The crossbeam that anchors a circuit breaker's truck in its cubicle is a box section 40 mm high and 35 mm deep, latched about 333 mm either side of a central racking screw that can thrust with 6 kN; it needs a stiffener on its front, 1,200 a year. Measured from the screw's axis, the stiffener has to carry a crank guide of 44 mm outside diameter, clear a turning collar of 27 mm, and let an 8 mm door pin through 38 mm to the right, whose 10.6 mm spring and 24 mm disc stand in front of it. A slot in the beam, 8 mm high and 124 to 156 mm to the right, must stay open, and the operating handles need everything beyond 170 mm on both sides. The beam's front has an M5 thread 54 mm to either side of the screw. Threads, door pin and slot are all level with the screw's axis, at half the beam's height.

The screw bends the beam forward or back, so depth in that direction counts. A U-shaped channel with its web on the beam and 35 mm flanges pointing forward doubles the depth to 70 mm. It is laser cut from 3 mm S355, bent twice and welded on.

It is 300 mm long. At its ends the moment has dropped to 3,000 N × 183 mm = 550 N m, from 1,000 N m at the screw, and the handles stay 20 mm clear.

The crank guide is 44 mm across and the channel only 40 mm high, so the flanges are left out for 40 mm in the middle and the guide stands on the flat web. The moment peaks at this gap, so it needs a test at 6 kN. The web has a 29 mm hole round the collar and one of 8.5 mm for the door pin, whose spring rests on the metal around it. A notch open to the right end keeps the beam's slot free, and two 5.5 mm holes take screws. The flanges' outer corners are bevelled, and the lower flange has two slots.

The model, in build123d:

```python
"""Channel. The screw's axis is at x = 0, z = 27, with x to the right and z up; the beam's front is y = -35, and the flanges point toward -y."""

import math
from build123d import *

BEAM_DEPTH = 35
BEAM_HEIGHT = 40
SCREW_Z = 27
CHANNEL_HALF, CHANNEL_T, CHANNEL_NOSE_Y, CHANNEL_SCREW_X = 150, 3, -70, 54
DOOR_PIN_X = 38
BEAM_SLOT_X = (124, 156)
BEAM_SLOT_H = 8
SIDE = Plane.YZ
FRONT = Plane.XZ
CUT = Mode.SUBTRACT
SIDES = (-1, 1)


def outline(*corners):
    """A face from corners (u, v), or (u, v, radius) where they are rounded."""
    if sum(a[0] * b[1] - b[0] * a[1] for a, b in zip(corners, corners[1:] + corners[:1])) < 0:
        corners = corners[::-1]
    ends = []
    for before, corner, after in zip(corners[-1:] + corners[:-1], corners, corners[1:] + corners[:1]):
        tip, radius = Vector(corner[:2]), corner[2] if len(corner) > 2 else 0
        back, on = (Vector(before[:2]) - tip).normalized(), (Vector(after[:2]) - tip).normalized()
        half = math.radians(back.get_angle(on)) / 2
        middle = tip + (back + on).normalized() * (radius / math.sin(half) - radius) if radius else None
        ends.append((tip + back * (radius / math.tan(half)), middle, tip + on * (radius / math.tan(half))))
    edges = []
    for (start, middle, end), following in zip(ends, ends[1:] + ends[:1]):
        if middle is not None:
            edges.append(Edge.make_three_point_arc(start, middle, end))
        if (following[0] - end).length > 1e-6:
            edges.append(Edge.make_line(end, following[0]))
    return Face(Wire(edges))


def span(u0, u1, v0, v1, radius=0):
    return outline((u0, v0, radius), (u1, v0, radius), (u1, v1, radius), (u0, v1, radius))


def window(centre, wide, high, radius=0):
    return span(centre[0] - wide / 2, centre[0] + wide / 2, centre[1] - high / 2, centre[1] + high / 2, radius)


def discs(diameter, *centres):
    with BuildSketch() as sketch:
        with Locations(*(centres or [(0, 0)])):
            Circle(diameter / 2)
    return sketch.sketch


def faces_of(path, thickness, radius):
    """Corners of both faces of a sheet that is bent along the path and lies to its left."""
    ways = [(Vector(b) - Vector(a)).normalized() for a, b in zip(path, path[1:])]
    near, far = [], []
    for point, before, after in zip(path, ways[:1] + ways, ways + ways[-1:]):
        mitre = Vector(-before.Y - after.Y, before.X + after.X) * (thickness / (1 + before.dot(after)))
        turn = before.cross(after).Z
        radii = (0, 0) if abs(turn) < 1e-9 else (radius + thickness, radius) if turn > 0 else (radius, radius + thickness)
        near.append((*point, radii[0]))
        far.append((point[0] + mitre.X, point[1] + mitre.Y, radii[1]))
    return near, far


def folded(path, thickness, radius=None):
    """The section of a bent sheet; the inside radius is one thickness unless given."""
    near, far = faces_of(path, thickness, radius or thickness)
    return outline(*near, *far[::-1])


y0, low, high = -BEAM_DEPTH, SCREW_Z - BEAM_HEIGHT / 2, SCREW_Z + BEAM_HEIGHT / 2
with BuildPart() as channel:
    extrude(SIDE * folded([(CHANNEL_NOSE_Y, low), (y0, low), (y0, high), (CHANNEL_NOSE_Y, high)], CHANNEL_T), amount=CHANNEL_HALF, both=True)
    for side in SIDES:
        extrude(outline((side * CHANNEL_HALF, y0 - 8), (side * CHANNEL_HALF, CHANNEL_NOSE_Y), (side * (CHANNEL_HALF - 22), CHANNEL_NOSE_Y)), amount=high, mode=CUT)
        extrude(window((side * 72, y0 - 15), 24, 6, 3), amount=SCREW_Z, mode=CUT)
    web = FRONT.offset(BEAM_DEPTH)
    extrude(span(-20, 20, CHANNEL_NOSE_Y, y0), amount=high, mode=CUT)
    extrude(web * span(-20, 20, low + 2 * CHANNEL_T, high - 2 * CHANNEL_T), amount=CHANNEL_T)
    extrude(web * span(-17, 17, low, high), amount=CHANNEL_T)
    extrude(web * discs(29, (0, SCREW_Z)), amount=CHANNEL_T, mode=CUT)
    extrude(web * discs(8.5, (DOOR_PIN_X, SCREW_Z)), amount=CHANNEL_T, mode=CUT)
    extrude(web * discs(5.5, *[(side * CHANNEL_SCREW_X, SCREW_Z) for side in SIDES]), amount=CHANNEL_T, mode=CUT)
    extrude(web * span(BEAM_SLOT_X[0], CHANNEL_HALF, SCREW_Z - BEAM_SLOT_H / 2, SCREW_Z + BEAM_SLOT_H / 2), amount=CHANNEL_T, mode=CUT)

result = channel.part
```
